This part joins a servo motor to a planetary reducer in a robot's shoulder drive and keeps the two in line. Distances run from the reducer's rear face toward the motor.

- Reducer: spigot 50 mm across and 3 mm high; four M4 threads, 10 mm deep, on a 59 mm circle at 45 degrees.
- Its input hub is 30 mm across, turns with the motor and ends at 13 mm. The hub's bore ends 14 mm behind the face. An M5 set screw sits radially in it at 8 mm and must be reached with a key after assembly.
- Motor: flange 80 mm square, corners cut to 104 mm diameter. Pilot 70 × 3 mm; four M5 screws on a 90 mm circle at 45 degrees, reaching 10 mm past the flange. Shaft 14 mm, 30 mm long.
- Peak motor torque 5.3 N m. Nothing may stand out past the motor's flange.
- 300 a year.

The length follows from what meets in the middle. The hub ends at 13 mm, the motor's pilot needs 3 mm, and 2 mm of air between them makes 18 mm. The shaft's tip then stops 2 mm short of the bottom of the hub's bore.

I mill it from 6061 plate, with the motor's own outline. Each face has a recess 3.5 mm deep, 50 mm and 70 mm across, so the 3 mm spigots centre without bottoming. The 36 mm bore clears the turning hub by 3 mm all round.

The reducer's screws go in first, from the motor side. Their heads seat 9 mm deep, inside the 70 mm recess, where the motor covers them; an M4 × 16 then has 7 mm of thread in the reducer. The motor's M5 threads go right through, out at the corners. A 6 mm hole from one side, 8 mm from the reducer's face, lets the key reach the set screw. The part is anodised black.

CAD program (CadQuery, mm):

```python
"""Motor adapter."""

import math
import cadquery as cq


def polar(radius, degrees):
    return (radius * math.cos(math.radians(degrees)), radius * math.sin(math.radians(degrees)))


def ring(diameter, count, first=0):
    return [polar(diameter / 2, first + 360 * k / count) for k in range(count)]


LEAD = 0.5  # lead-in chamfer of seats and spigots
CLEAR = {2.5: 2.9, 3: 3.4, 4: 4.5, 5: 5.5, 6: 6.6, 8: 9}
COUNTERBORE = {4: 7.5, 5: 9.5}
GEAR_SPIGOT_D = 50
GEAR_BACK_PCD = 59
ADAPTER_T, ADAPTER_BORE, ADAPTER_SEAT = 18, 36, 9
ADAPTER_SCREWS = ring(GEAR_BACK_PCD, 4, 45)
ACCESS_D, ACCESS_AT = 6, 8  # way for the key to the input hub's set screw
FRAME = 80
FRAME_CORNER_D = 104
PILOT_D = 70
RECESS_H = 3.5
FLANGE_HOLES = ring(90, 4, 45)


def flange(thickness):
    corners = cq.Workplane("XY").circle(FRAME_CORNER_D / 2).extrude(thickness)
    return cq.Workplane("XY").rect(FRAME, FRAME).extrude(thickness).intersect(corners)


def recess(body, side, d):
    """A round seat in the side's face, with a lead-in."""
    return (
        body.faces(side)
        .workplane(origin=(0, 0, 0))
        .circle(d / 2)
        .cutBlind(-RECESS_H)
        .faces(side)
        .edges(cq.selectors.RadiusNthSelector(0))
        .chamfer(LEAD)
    )


adapter = flange(ADAPTER_T).faces(">Z").workplane(origin=(0, 0, 0)).hole(ADAPTER_BORE)
adapter = recess(adapter, "<Z", GEAR_SPIGOT_D)
adapter = recess(adapter, ">Z", PILOT_D)
adapter = (
    adapter.faces(">Z")
    .workplane(origin=(0, 0, 0))
    .pushPoints(ADAPTER_SCREWS)
    .cboreHole(CLEAR[4], COUNTERBORE[4], ADAPTER_T - ADAPTER_SEAT)
    .faces(">Z")
    .workplane(origin=(0, 0, 0))
    .pushPoints(FLANGE_HOLES)
    .hole(5)
)
access = cq.Workplane("XZ", origin=(0, 0, ACCESS_AT)).circle(ACCESS_D / 2).extrude(FRAME / 2)

result = adapter.cut(access)
```
